- A sensor mast stands on the thin sheet lid of a robot. This part spreads the mast's load to four posts under the lid.
- Datum: mast centre, y to the rear.
- Below: the lid's flat top, 2 mm sheet, ±120 mm wide from y = -55 to +68, narrowing to ±102 at y = +88. The posts have M8 threads at (±100, -37) and (±100, +50).
- Above: the mast's foot with M6 threads at (±55, ±20), screwed from below.
- A cable duct of 50 mm diameter rises through the centre.
- Worst load: a push of 150 N from any side at the mast's top, 414 mm above this part.
- Rain lies on it. 200 a year.

The push gives 150 × 0.414 = 62 N m. Fore and aft, the mast's screws are only 40 mm apart, so each pulls with 62 / 0.04 / 2 = 776 N. The 2 mm lid would dish under that. A plate of 8 mm 6061 carries it out to the posts, which are 87 mm apart and see about 360 N each. The lid is merely clamped in between.

A flat plate needs only laser cutting, then countersinking for the M8 screws, whose heads lie flush. The mast's screws pass through 6.6 mm holes. The duct has a 51 mm hole, half a millimetre clear all round.

The outline follows the lid's top, 2 mm outside it, with 3 mm corners. Tumbling breaks the edges, and anodising protects the bare metal from standing rain.

The model, in build123d:

```python
"""Mast plate, drawn in the robot's coordinates: the mast's centre is at x = 0, y = 210, and the plate's underside at z = 483."""

import math
from build123d import *

Z = Vector(0, 0, 1)
ON = (Align.CENTER, Align.CENTER, Align.MIN)
CUT = Mode.SUBTRACT
CLEAR = {3: 3.4, 4: 4.5, 5: 5.5, 6: 6.6, 8: 9}
SINK = {3: 6.8, 4: 9, 5: 11.2, 8: 18}
LID_HALF = 204
LID_Z0 = 393
LID_Z1 = 483
LID_SLOPE = 47
LID_RUN = 1 / math.tan(math.radians(LID_SLOPE))
LID_TOP_HALF = LID_HALF - (LID_Z1 - LID_Z0) * LID_RUN
REAR_LID_RIM, REAR_LID_TOP = [(158, 381), (LID_HALF, 331), (LID_HALF, 155)], (102, 298, 155)
PLATE_T = 8
DUCT_D = 50
PLATE_Z = LID_Z1 + PLATE_T
MAST_Y = 210
MAST_SCREWS = [(x, MAST_Y + y) for x in (-55, 55) for y in (-20, 20)]
REAR_POSTS = [(x, y) for x in (-100, 100) for y in (173, 260)]


def at_z(points, z):
    return [(x, y, z) for x, y in points]


def both_sides(points):
    """An outline from its +x half."""
    return [*points, *((-x, *rest) for x, *rest in reversed(points))]


def outline(points, radius=0):
    """A polygon whose corners are rounded by their third number, or by radius."""
    with BuildSketch() as sketch:
        Polygon(*[p[:2] for p in points], align=None)
        for p in points:
            if r := (p[2] if len(p) > 2 else radius):
                fillet(sketch.vertices().sort_by_distance((p[0], p[1], 0))[0], r)
    return sketch.sketch


def shifted(points, by, closed=False):
    """The line through these points, moved to its left."""
    p = [Vector(*q) for q in points]
    left = [Z.cross(b - a).normalized() for a, b in zip(p, p[1:] + p[:closed])]
    pairs = zip([left[-1 if closed else 0], *left], [*left, left[-1]])
    return [tuple(q + (a + b) * by / (1 + a.dot(b)))[:2] for q, (a, b) in zip(p, pairs)]


def holes(points, way, d, depth):
    """Holes that start at these points and go this way."""
    with Locations(*[Plane(p, z_dir=way) for p in points]):
        Cylinder(d / 2, depth, align=ON, mode=CUT)


def countersunk(points, way, d, depth):
    holes(points, way, CLEAR[d], depth)
    with Locations(*[Plane(p, z_dir=way) for p in points]):
        Cone(SINK[d] / 2, d / 2, (SINK[d] - d) / 2, align=ON, mode=CUT)


def lid_corners(rim, top):
    """The matching corners of a lid's flat top and of its lower rim, counter-clockwise from one side of its open end to the other."""
    (a, b), (half, end, open_end) = rim[:2], top
    corner = end + (LID_TOP_HALF - half) * (b[1] - a[1]) / (b[0] - a[0])
    turn = -1 if end < open_end else 1
    return both_sides([(LID_TOP_HALF, open_end), (LID_TOP_HALF, corner), (half, end)])[::turn], both_sides(rim[::-1])[::turn]


rim = REAR_LID_RIM
top = REAR_LID_TOP
posts = REAR_POSTS
screws = MAST_SCREWS
centre = MAST_Y
way_d = DUCT_D + 1

with BuildPart() as plate:
    extrude(Plane.XY.offset(LID_Z1) * outline(shifted(lid_corners(rim, top)[0], -2, closed=True), 3), PLATE_T)
    countersunk(at_z(posts, PLATE_Z), -Z, 8, PLATE_T)
    holes([(0, centre, PLATE_Z)], -Z, way_d, PLATE_T)
    holes(at_z(screws, PLATE_Z), -Z, CLEAR[6], PLATE_T)

result = plate.part
```
